- The part is the flexible layer of a hinge that pans a miniature camera 30° to each side. Stiff plates cover both its faces wherever it need not bend, except at a window of 0.85 × 1 mm in those of the fixed side.
- Datum: the hinge axis, which is vertical, at mid-height; y to the left.
- Fixed side, to the right: it seats on the end of a frame about 1.95 mm high. A tab 0.22 mm thick and 0.7 mm high passes through at y = −1.8.
- Moving side, to the left: two camera rods of 0.3 mm pass through at y = 0.87, 1.45 mm above and below the middle. A side plate closes it at y = 1.2.
- Up to 0.8 mm between the two sides may be left free to bend.
- Resistance at 30°: 3 µN·m at most.
- Side force through the hinge: 0.064 N. The camera must not nod.
- Yearly need: 20.

Low resistance and no play point to a bare film hinge. PET film 0.023 mm thick is laser-cut in one piece, so the fixed and moving halves cannot shift against each other.

The free gap is 0.65 mm. At 30° the surface strains 0.0115 × 0.52/0.65 = 0.9%, which PET stands repeatedly. Two straps cross the gap, each 0.35 mm wide. With 4.5 GPa they resist with about 2.6 µN·m. A full strip 1.7 mm high would take 6.2 µN·m, twice the limit.

The straps lie at the top and bottom of that 1.7 mm, because their spacing resists nodding. The side force puts 0.064/(2 × 0.35 × 0.023) = 4 MPa in them.

The fixed half is 1.92 mm high, with a slot of 0.32 × 0.85 mm for the tab. The moving half is a bar 3.5 mm high with 0.4 mm eyes for the rods. Both leave play for glue.

The part in FreeCAD (millimetres):

```python
"""Pan film, drawn flat: x runs to the left from the hinge axis (the brief's y), y up from mid-height, z forward from the film's rear face."""

import FreeCAD as App
import Part
from FreeCAD import Vector

SKIN = 0.1
FILM = 0.023
LAMINATE = 2 * SKIN + FILM
CUT_PLAY, STOCK_PLAY = 0.15, 0.1  # in a slot or hole, against a cut edge and against a stock face; glue fills it
ROD_D = 0.3
FRAME_H = 1.7
SPINE_Y = 2.15
TAB_H = 0.7
WALL_LIP = 0.35
PAN_Y = 3.95
LINK_L = 0.7
PAN_GAP, LINK_GAP, STRAP = 0.65, 0.4, 0.35  # the pan hinge is two long straps, which strain 0.9% at 30 degrees and buckle at 0.16 N
ROCKER_IN, ROCKER_OUT, ROCKER_H = LINK_L / 2 + LINK_GAP / 2, 1.2, 3.5
ROD_Y = 0.87
ROD_SPACING = 2.9
EYE_IN, EYE_H = 0.45, 0.75  # the bar widens round each rod


def span(x0, x1, height, y=0):
    """A rectangle of film from x0 to x1, centred on y."""
    return Part.makeBox(x1 - x0, height, FILM, Vector(x0, y - height / 2, 0))


def nose_wall():
    wall = span(SPINE_Y - PAN_Y - WALL_LIP, -PAN_GAP / 2, FRAME_H + LAMINATE)
    slot_x = SPINE_Y - PAN_Y
    slot_w = LAMINATE + STOCK_PLAY
    return wall.cut(span(slot_x - slot_w / 2, slot_x + slot_w / 2, TAB_H + CUT_PLAY))


def rocker_leaf(edge, height):
    """A tall bar with an eye for each camera rod, and a tongue to its hinge."""
    leaf = span(EYE_IN, ROCKER_OUT, ROCKER_H)
    corners = [
        e for e in leaf.Edges
        if abs(e.CenterOfMass.x - EYE_IN) < 1e-4 and abs(e.CenterOfMass.y) > ROCKER_H / 2 - 1e-4
    ]
    leaf = leaf.makeChamfer(0.1, corners)
    leaf = leaf.cut(span(EYE_IN, ROCKER_IN, ROCKER_H - 2 * EYE_H))
    leaf = leaf.fuse(span(edge, ROCKER_OUT, height))
    for y in (-ROD_SPACING / 2, ROD_SPACING / 2):
        leaf = leaf.cut(Part.makeCylinder((ROD_D + STOCK_PLAY) / 2, FILM, Vector(ROD_Y, y, 0)))
    return leaf.removeSplitter()


straps = [span(-PAN_GAP / 2, PAN_GAP / 2, STRAP, y) for y in (-(FRAME_H - STRAP) / 2, (FRAME_H - STRAP) / 2)]

result = nose_wall().multiFuse([rocker_leaf(PAN_GAP / 2, FRAME_H)] + straps).removeSplitter()
Part.show(result)
```
